Three fingers pull on the inside of a hard scissor loop with up to 150 N, and need a comfortable surface with a clear opening of at least 50 x 19 mm. The loop is glass-filled PP. From the pivot centre (y to the tips, z to the front), its hole runs from about y = -44 to -102. It is narrowest, 58.4 x 21 mm, over a band 1.4 mm high, and widens toward a front face at z = 5.5 and a back face that slopes from z = -4.3 to -9.6. A pocket on the shank, 2 mm deep in front and 1.8 mm at the side, is for the forefinger. Its border curves from (13, -22.8) through (2.8, -32) to (-4.4, -47), and it meets the hole round the end of a hard rib at (0.1, -42.3). The quantity is 500,000 a year.

A thermoplastic elastomer of about 60 Shore A is soft to the finger and bonds to PP, so I shoot it straight into the loop in a second mould. The narrow band in the hole also grips it by the waist, but that only backs up the bond: on the -x side the front rim overlaps the band by as little as 0.2 mm, and rubber this soft can be pushed past it. The forefinger pad has no such grip and relies on the bond.

The skin is 1.0 mm thick at the waist. That leaves a width of 21 - 2 x 1.0 = 19 mm, just what is asked for, and a length of 58.4 - 2 x 1.0 = 56.4 mm. A skin of 1.2 mm would leave only 18.6 mm, which is 0.4 mm short of the width.

From the waist the opening flares to both faces, so the fingers meet a rounded surface and no edge. The rims end at a step in the hard loop and do not run out to a feather. A flat land 1 mm wide round the back takes the gate, out of the fingers' way. The forefinger pad is the same shot: the melt reaches it round the end of the rib, so it is no extra piece.

The part in CadQuery (millimetres):

```python
"""Finger liner."""

import cadquery as cq

handle_length = 107
face_z = 5.5  # outer face of each boss and shank
gap = 0.25  # the plastic stands back from the shear plane
finger_rows = [
    ((0, 6), (0, 4), (0, 4)),
    ((-8, 3), (-6, 2), (-6, 2)),
    ((-10.5, -7), (-8.5, -7), (-8.5, -7)),
    ((-9.7, -20), (-7.5, -20), (-7.5, -20)),
    ((-8.8, -33), (-6.5, -33), (-6.5, -33)),
    ((-10, -45), (-6, -45), (-8, -45)),
    ((-14.5, -57), (-5.5, -57), (-13, -57)),
    ((-17.2, -70), (-5, -70), (-16.1, -70)),
    ((-18, -84), (-6, -84), (-16.8, -84)),
    ((-15.5, -96), (-8.5, -96), (-14.5, -95.5)),
    ((-9, -103.8), (-7, -103.5), (-8.5, -102.5)),
    ((0, -handle_length), (0, -106.3), (-0.5, -105)),
    ((10.5, -102.7), (10, -102), (8.5, -100.5)),
    ((19, -92), (18.3, -91.5), (16, -90.5)),
    ((23.2, -79.5), (22.4, -79.5), (20, -79)),
    ((23.3, -66), (22.5, -66), (20.3, -66.5)),
    ((19.5, -53), (18.7, -53.3), (17, -54)),
    ((15, -41), (14, -41.3), (13, -42)),
    ((12.3, -29), (11.2, -29), (10.3, -29)),
    ((11.1, -17), (10, -17), (9.1, -17)),
    ((10.3, -6), (9.3, -6), (8.3, -6)),
    ((7.5, 3), (6, 2), (6, 2)),
]
finger_liner_rows = [
    ((3, -45.2), (3.5, -40.3), (2.5, -42)),
    ((-1.5, -47.3), (-2.5, -42.5), (-3, -44.7)),
    ((-2.9, -53), (-4.7, -51), (-7, -52.5)),
    ((-2.1, -62), (-4.1, -62), (-11, -62.5)),
    ((-1.8, -73), (-3.7, -73), (-14, -73)),
    ((-3.8, -84.5), (-5.4, -84.3), (-15, -85)),
    ((-6.2, -94.5), (-7.7, -95), (-13.2, -95)),
    ((-5.4, -99.6), (-6.4, -102.3), (-8.5, -101)),
    ((-1.5, -101.2), (0, -105.3), (-1.5, -103.6)),
    ((6, -98), (9, -101.8), (7, -99.8)),
    ((13, -88.5), (17.5, -91), (14.7, -89.7)),
    ((16.6, -76), (21.7, -78), (18.5, -76.5)),
    ((16.1, -63), (21, -63.5), (18, -62.5)),
    ((12.3, -52.8), (16.5, -51), (14.5, -51.5)),
    ((8, -47.1), (10.5, -42.8), (9.5, -44.7)),
]
pad_arc = [(13, -22.8), (2.8, -32), (-4.4, -47)]  # border of the forefinger pad
rib_arc, rib_end = [(1.9, -38.2), (8.5, -38.5), (16, -43.7)], (0.1, -42.3)  # the hard rib that the pad flows round
pad_t, pad_side_t = 2, 1.8
round_h, round_w = 2.6, 2  # greatest rounding at the widest line, and at a face
liner_t, liner_step, seat_land = 1, 1.2, 0.7  # finger liner at the waist, the step that a liner ends at, half the seat's waist
seat_out = 1.2  # how far the seat's waist lies outside the one in finger_liner_rows
front_land, back_land = 0.15, 1  # flat edges of a liner; the back one takes the gate
twist_y = -43  # behind this the loops slant to suit a right hand
clear = 20  # beyond both shanks


def ease(y, start, end):
    t = min(max((y - start) / (end - start), 0), 1)
    return t * t * (3 - 2 * t)


def finger_widest_z(x, y):
    return gap + ease(y, twist_y, -64) * (0.23 * x - 2.6)


def finger_waist_z(x, y):
    return 1 - 0.19 * x + 0.015 * y


def finger_back_z(x, y):
    return -2 + 0.08 * x + 0.068 * y


def ring(points, z):
    """Points round an outline, at a height or on a surface."""
    return [cq.Vector(x, y, z(x, y) if callable(z) else z) for x, y in points]


def grown(points, by):
    """The anticlockwise outline, moved outward."""
    flat = ring(points, 0)
    moved = [
        p + (flat[(i + 1) % len(flat)] - flat[i - 1]).normalized().cross(cq.Vector(0, 0, by))
        for i, p in enumerate(flat)
    ]
    return [(p.x, p.y) for p in moved]


def lifted(points, by):
    return [p + cq.Vector(0, 0, by) for p in points]


def raised(start, end, share):
    """The first ring, moved a share of the way to the heights of the second."""
    return [cq.Vector(p.x, p.y, p.z + (q.z - p.z) * share) for p, q in zip(start, end)]


def toward(start, end, share=0.6, most=clear):
    """The first ring, moved a share of the way to the second."""
    return [p + (q - p) * min(share, most / (q - p).Length) for p, q in zip(start, end)]


def rounding(middle, face):
    """Guide rings that run almost level into a face."""
    return [toward(face, raised(middle, face, 0.95), most=round_w), face]


def closed(points):
    return cq.Edge.makeSpline(points, periodic=True, parameters=list(range(len(points) + 1)))


def loft(rings, ruled=False):
    return cq.Solid.makeLoft([cq.Wire.assembleEdges([closed(points)]) for points in rings], ruled)


def skin(back, middle, front, steps=24):
    """A smooth solid with flat ends. Its wall is upright at the middle ring and follows the guide rings on each side."""
    rise = [min(round_h, 0.6 * (p.z - b.z), 0.6 * (f.z - p.z)) for b, p, f in zip(back[-1], middle, front[-1])]
    halves = []
    for guides, side in (back, -1), (front, 1):
        upright = [p + cq.Vector(0, 0, side * h) for p, h in zip(middle, rise)]
        curves = [closed(guide) for guide in (middle, upright, *guides)]
        ribs = [
            cq.Edge.makeBezier([c.positionAt(k / 4, mode="parameter") for c in curves])
            for k in range(4 * len(middle) + 1)
        ]
        halves.append([[rib.positionAt(k / steps, mode="parameter") for rib in ribs] for k in range(steps + 1)])
    wall = cq.Face.makeSplineApprox(halves[0][:0:-1] + halves[1], tol=0.02, minDeg=3)
    ends = [cq.Face.makeFromWires(cq.Wire.assembleEdges([rim])) for rim in wall.Edges() if rim.IsClosed()]
    return cq.Solid.makeSolid(cq.Shell.makeShell([wall, *ends])).fix()


def finger_form():
    """Outer shape of the finger handle with its liner, before the loop is opened."""
    widest, front, back = (ring(points, z) for points, z in zip(zip(*finger_rows), (finger_widest_z, face_z, finger_back_z)))
    return skin(rounding(widest, back), widest, rounding(widest, front))


def seat():
    """The waisted hole in a hard loop that keys its liner in."""
    waist_line, front_line, back_line = zip(*finger_liner_rows)
    back = ring(back_line, finger_back_z)
    waist = ring(grown(waist_line, seat_out), finger_waist_z)
    front = ring(front_line, face_z)
    under, over, lip = lifted(waist, -seat_land), lifted(waist, seat_land), lifted(front, -liner_step)
    floor = [
        cq.Vector(x, y, min(p.z + liner_step, u.z - 0.3))
        for p, (x, y), u in zip(back, grown(back_line, -0.15), under)
    ]
    bowl = toward(raised(over, lip, 0.2), raised(lip, over, 0.8), 0.5)
    return loft([lifted(back, -1), floor, under, over, bowl, lip, lifted(front, 1)], ruled=True)


def hole():
    """The opening in a liner, flaring from the waist to both faces."""
    waist, front, back = zip(*finger_liner_rows)
    waist = ring(grown(waist, seat_out - liner_t), finger_waist_z)  # 19 mm wide
    mouths = (
        lifted(ring(grown(back, -back_land), finger_back_z), -0.05),
        lifted(ring(grown(front, -front_land), face_z), 0.05),
    )
    back, front = ([toward(raised(waist, mouth, 0.6), mouth, 0.25), *rounding(waist, mouth)] for mouth in mouths)
    return skin(back, waist, front)


def pad():
    """Room for the forefinger pad, over the front of the shank and down its side."""
    widest = [row[0] for row in finger_rows]
    core = ring(grown(widest, -pad_side_t), -1), ring(grown(widest, -pad_side_t - 0.2), face_z - pad_t)
    return (
        cq.Workplane("XY", origin=(0, 0, gap))
        .moveTo(*pad_arc[0])
        .threePointArc(*pad_arc[1:])
        .lineTo(rib_end[0], pad_arc[-1][1])
        .lineTo(*rib_end)
        .lineTo(*rib_arc[0])
        .threePointArc(*rib_arc[1:])
        .lineTo(clear, rib_arc[-1][1])
        .lineTo(clear, pad_arc[0][1])
        .close()
        .extrude(face_z + 1)
        .cut(cq.Workplane(obj=loft(core)))
    )


result = (
    cq.Workplane(obj=seat())
    .union(pad())
    .intersect(cq.Workplane(obj=finger_form()))
    .cut(cq.Workplane(obj=hole()))
)
```
